The planet carrier of a robot's shoulder takes the torque of three planets to the arm's yoke. Let z = 0 be its face toward the planets; sizes in mm.

Planets: three, at 18.75 radius, 120° apart, 11.8 wide, 0.3 off the face, each turning on a 5 mm steel pin, 18 long, that ends at z 7.5. Sun: a steel pinion on the carrier's axis, whose 10 mm end reaches in to z 5 and turns five times as fast as the carrier. Yoke: a plastic journal that ends at z 8.5, with a central pilot 15.9 across and 3 long, M4 threads at 14 radius and 4 mm dowel holes at 12 radius. The dowels are in line with the planets, the threads midway between them. Round the journal's end sits a 40 x 52 x 7 bearing, also from z 8.5; its inner ring turns with the yoke and is about 44 across, and its outer ring stands still.

Peak torque is 17 N m, which is 302 N on each planet. Greased, enclosed. Yearly need: 40.

The overhung pins decide the material. Each planet pulls with 302 N about 6 mm out from the face, and a pin held over 7.5 mm then presses on its hole's edge with about 72 MPa. Nylon would creep; 6061 aluminium holds it.

The disc is 8.5 mm thick and fills the space up to the yoke. At 50 mm across it leaves 3.75 mm outside the pin holes. Its last millimetre is turned down to 43.6 mm, so it bears on the bearing's inner ring and clears the outer one.

Three dowels carry the torque, 17 N m / (3 x 12 mm) = 472 N each, about 15 MPa over 8 mm in the plastic yoke. The M4 screws only clamp, through 4.5 mm clearance holes. A 16 mm bore centres the disc on the pilot. It runs right through, since the sun's end turns in it, 0.5 mm short of the pilot.

It is turned from bar. Pin and dowel holes are then drilled and reamed in a jig, 0.02 mm under size for a press fit.

The part in CadQuery (millimetres):

```python
"""Carrier."""

import cadquery as cq

DOWEL_PRESS = 0.02
LEAD = 0.5  # lead-in chamfers
BEARINGS = {"6808": (40, 52, 7), "6805": (25, 37, 7), "6800": (10, 19, 5), "636": (6, 22, 7), "684": (4, 9, 4), "683": (3, 7, 3)}
MODULE = 1.25
PINION_TEETH = 12
PLANET_TEETH = 18
DOWEL = 4
PLANET_ORBIT = MODULE * (PINION_TEETH + PLANET_TEETH) / 2
CARRIER_X = 120.5
SPIGOT_X = 129
PLANET_PIN = 5
CARRIER_D = 50
CARRIER_PILOT = 16
CLEARANCE = {2: 2.4, 2.2: 2.6, 2.9: 3.3, 3: 3.4, 4: 4.5, 5: 5.5, 6: 6.6}


def race(size, share):
    """The diameter that lies this share of the way from a bearing's bore to its outside."""
    inside, outside, _ = BEARINGS[size]
    return inside + share * (outside - inside)


def make_carrier():
    thick = SPIGOT_X - CARRIER_X
    return (
        cq.Workplane("XY")
        .circle(CARRIER_D / 2).extrude(thick - 1)
        .faces(">Z").workplane().circle(race("6808", 0.3) / 2).extrude(1)
        .faces(">Z").workplane().hole(CARRIER_PILOT)
        .faces(">Z").edges(cq.selectors.RadiusNthSelector(0)).chamfer(LEAD)
        .copyWorkplane(cq.Workplane("XY", origin=(0, 0, thick)))
        .polarArray(14, 30, 360, 3).hole(CLEARANCE[4])
        .polarArray(PLANET_ORBIT, 90, 360, 3).hole(PLANET_PIN - DOWEL_PRESS)
        .polarArray(12, 90, 360, 3).hole(DOWEL - DOWEL_PRESS)
    )


result = make_carrier()
```
